Design the piece that holds a flow sensor down on its O-ring and carries the sensor's circuit board. From the sensor's axis and the top of the metal body: the sensor's Ø24 rim stands 0.05 mm proud, a Ø14 boss rises 3 mm above the rim, the body has M3 threads at (±11, ±11.5), and the board sits on two M2 standoffs at (±11.5, 0) with 3 mm studs. Gas at 0.6 MPa on test pushes up over Ø21; a valve flange begins 16.5 mm away along x, the body's sides are 16.5 mm out along y, and the yearly need is 4,000.

The gas lifts the sensor with 346 mm² × 0.6 MPa = 208 N, or 52 N on each M3 screw. A flat plate does this, so it is laser cut from 304 sheet, 31 × 32 mm with 3 mm corners, which clears the valve flange by 1 mm.

The 14.5 mm bore passes the boss and leaves the plate bearing on the rim. As the rim stands 0.05 mm proud, the screws press on the sensor before the plate can reach the body.

The standoffs sit above the edge of the rim, so their studs must not come through. A 4 mm plate leaves 1 mm beneath the 3 mm studs. The four 3.4 mm screw holes are cut with the outline; the two M2 holes are too small to cut well and are drilled and tapped.

CAD program (CadQuery, mm):

```python
"""Sensor clamp."""

import cadquery as cq

CLEAR = {3: 3.4, 4: 4.5}
CLAMP_L, CLAMP_W, CLAMP_T, CLAMP_R, CLAMP_BORE = 31, 32, 4, 3, 14.5
CLAMP_SCREWS, SENSOR_POSTS = [(x, y) for x in (-11, 11) for y in (-11.5, 11.5)], [(-11.5, 0), (11.5, 0)]


def clamp_blank():
    return (
        cq.Workplane("XY")
        .rect(CLAMP_L, CLAMP_W)
        .extrude(CLAMP_T)
        .edges("|Z")
        .fillet(CLAMP_R)
        .faces(">Z")
        .workplane(origin=(0, 0, CLAMP_T))
        .hole(CLAMP_BORE)
        .pushPoints(CLAMP_SCREWS)
        .hole(CLEAR[3])
    )


clamp = (
    clamp_blank()
    .faces(">Z")
    .workplane(origin=(0, 0, CLAMP_T))
    .pushPoints(SENSOR_POSTS)  # M2
    .hole(2)
)

result = clamp
```
